A radio servo works an engine's throttle through a link and needs a stand on the engine's mounting plate. Datum: the plate's top under the middle of the servo's case; y along the case, to the rear.

The case is 20 wide and 40 long and hangs 27 below its lugs. The lugs' undersides must lie at z = 64, to bring the arm level with the throttle lever. Their four M3 screws are at x = ±5, y = ±24. The lead leaves the rear end of the case at z = 42 and has to turn sideways there. Two M5 screws come up through the plate at y = ±18.

The engine's round base begins at x = 15, the carburettor at y = 63. The servo pushes and pulls the link with up to 57 N along y, at z = 82 (0.9 N m on a 20 mm arm that stands 37.5° off square at the ends of its travel), and everything vibrates with the engine. We make one a year.

Vibration argues for one solid piece. A flat bar of 6061-T6, 20 × 70 mm, is sawn 64 mm long, and a single notch through it makes a post under each lug. At 20 mm wide it is no wider than the servo and clears the engine's base by 5 mm.

The notch is 40.6 mm long at the lugs, for the 40 mm case. Under the rear lug it widens to leave 16 mm behind the case, where the lead can bend and come out sideways. The rear post is 6 mm thick there. Even if that post took the whole push alone, 57 N × 58 mm on 120 mm³ gives 28 MPa.

The base below the notch is 24 mm high, because the M5 threads from below need about 17 mm with their drill points. The M3 threads run 9 mm deep into the tops of the posts. All notch corners that a cutter leaves have a 7 mm radius.

The model, in FreeCAD:

```python
"""Servo mount."""

from math import radians, tan

import FreeCAD as App
import Part
from FreeCAD import Vector

SIDES = (1, -1)
PITCH = {3: 0.5, 4: 0.7, 5: 0.8, 6: 1, 8: 1.25, 10: 1.5, 12: 1.75}
M3_DEPTH = 9
M5_DEPTH = 13
SERVO_L = 40
SERVO_W = 20
SERVO_HOLES = (48, 10)
SERVO_TAB_Z = 64
SERVO_MOUNT_L = 70
SERVO_MOUNT_Y = 7
SERVO_MOUNT_SCREW = 18
SERVO_LEAD_ROOM = 16


def corners(x, y):
    return [(x * a, y * b) for a in SIDES for b in SIDES]


def tapped(d, depth, at, way=(0, 0, -1)):
    """A blind thread, with three pitches of drilled hole under it."""
    at, way = Vector(*at), Vector(*way)
    core, deep = d - PITCH[d], depth + 3 * PITCH[d]
    thread = Part.makeCylinder(d / 2, depth, at, way)
    drilled = Part.makeCylinder(core / 2, deep - depth, at + way * depth, way)
    tip = Part.makeCone(core / 2, 0, core / 2 / tan(radians(59)), at + way * deep, way)
    return thread.fuse(drilled).fuse(tip)


SERVO_SCREWS = corners(SERVO_HOLES[1] / 2, SERVO_HOLES[0] / 2)


def servo_notch():
    """The notch for the servo's case, open at the top and to both sides; under the rear lug it leaves room for the lead."""
    half, top, ledge = SERVO_L / 2 + 0.3, SERVO_TAB_Z + 10, SERVO_TAB_Z - M3_DEPTH - 5
    room = SERVO_L / 2 + SERVO_LEAD_ROOM
    points = [(-half, 24), (room, 24), (room, ledge), (half, ledge), (half, top), (-half, top)]
    outline = Part.makePolygon([Vector(-SERVO_W, y, z) for y, z in points + points[:1]])
    notch = Part.Face(outline).extrude(Vector(2 * SERVO_W, 0, 0))
    # the edges along x at the floor and at the end of the lead's room
    edges = [
        e for e in notch.Edges
        if abs(e.CenterOfMass.x) < 0.01
        and (e.CenterOfMass.z < 24.01 or e.CenterOfMass.y > room - 0.01)
    ]
    return notch.makeFillet(7, edges)


mount = Part.makeBox(
    SERVO_W, SERVO_MOUNT_L, SERVO_TAB_Z,
    Vector(-SERVO_W / 2, SERVO_MOUNT_Y - SERVO_MOUNT_L / 2, 0),
)
mount = mount.cut(servo_notch())
for x, y in SERVO_SCREWS:
    mount = mount.cut(tapped(3, M3_DEPTH, (x, y, SERVO_TAB_Z)))
for s in SIDES:
    mount = mount.cut(tapped(5, M5_DEPTH, (0, s * SERVO_MOUNT_SCREW, 0), (0, 0, 1)))

result = mount
Part.show(result)
```
